- Rear guard over a grapple's tilt ram, hoses and valves, against branches and logs.
- It closes the back of two upright cheeks, 15 mm thick, outer faces 254 mm apart, and is welded to their edges.
- Datum: the cheeks' upper rear corner, rounded to 12 mm. From there the rear edge runs straight down for 163 mm, then curves away. The top edge rises forward at 20° for 118 mm.
- Valves: the topmost cartridge points rearward, 132 mm below the datum and 87 mm right of the middle, as seen from the front. It is 28 mm across its corners, must come straight out, and needs a socket round it.
- It should also help hold the cheeks square.
- 150 a year; wet, muddy work.

Two flat faces and one bend cover this, so it is laser cut from 5 mm S355 and folded once on a press brake. At 150 a year a pressing tool would not pay. The sheet is heavy for a guard, but it takes knocks from logs and braces the cheeks.

The fold is 70°, which leaves the top at the cheeks' 20° slope, and its 12 mm inside radius follows their rounded corner. The sheet is 254 mm wide, flush with the cheeks' outer faces, so the seams can be welded from outside.

The rear face drops 160 mm, just short of where the cheeks' edge curves away. That would block the topmost valve, so the lower right corner is notched, 48 mm high and 67 mm wide. The notch leaves 6 mm above the valve's corners and 13 mm beside them. Its inner corner is rounded to 10 mm.

The model, in build123d:

```python
"""Cover.

The origin is the middle of the rear face's lower edge, on the outside of the sheet. x runs up,
z forward to the cheeks, and y to the left as seen from the front. The brief's datum, the cheeks'
corner before it is rounded, lies at x = 160, z = 5.
"""

import math
from build123d import *

Z = Vector(0, 0, 1)
CHEEK_X, CHEEK_T = 112, 15
COVER_T = 5
COVER_R = 12
COVER_SLOPE = 20
COVER_TOP = 118
COVER_DROP = 160
COVER_NOTCH = (48, 60)  # the valve cartridges come out through it


def rounded(corners):
    """An outline through corners (x, y, radius)."""
    with BuildSketch() as sketch:
        with BuildLine():
            Polyline(*[c[:2] for c in corners], close=True)
        make_face()
        for x, y, radius in corners:
            if radius:
                fillet(sketch.vertices().sort_by_distance((x, y, 0))[0], radius)
    return sketch.sketch


def bend_allowance(angle, radius, t):
    return math.radians(angle) * (radius + 0.43 * t)


COVER_SETBACK = COVER_R * math.tan(math.radians(45 - COVER_SLOPE / 2))
COVER_ALLOWANCE = bend_allowance(90 - COVER_SLOPE, COVER_R, COVER_T)
COVER_LINE = COVER_DROP - COVER_SETBACK + COVER_ALLOWANCE / 2


def cover_blank():
    length, half = COVER_LINE + COVER_ALLOWANCE / 2 + COVER_TOP - COVER_SETBACK, CHEEK_X + CHEEK_T
    rise, side = COVER_NOTCH
    return rounded([(0, -side, 4), (rise, -side, 10), (rise, -half, 4), (length, -half, 2), (length, half, 2), (0, half, 4)])


blank = cover_blank()
t = COVER_T
line = COVER_LINE
angle = 90 - COVER_SLOPE
radius = COVER_R

allowance = bend_allowance(angle, radius, t)
start = line - allowance / 2
hinge = Axis((start, 0, t + radius), (0, -1, 0))
with BuildPart() as part:
    extrude(blank, t, dir=Z)
    leg = split(part.part, Plane.YZ.offset(start + allowance), Keep.TOP, mode=Mode.PRIVATE)
    split(bisect_by=Plane.YZ.offset(start), keep=Keep.BOTTOM)
    revolve(part.faces().group_by(Axis.X)[-1], hinge, angle)
    add(leg.translate((-allowance, 0, 0)).rotate(hinge, angle))

result = part.part
```
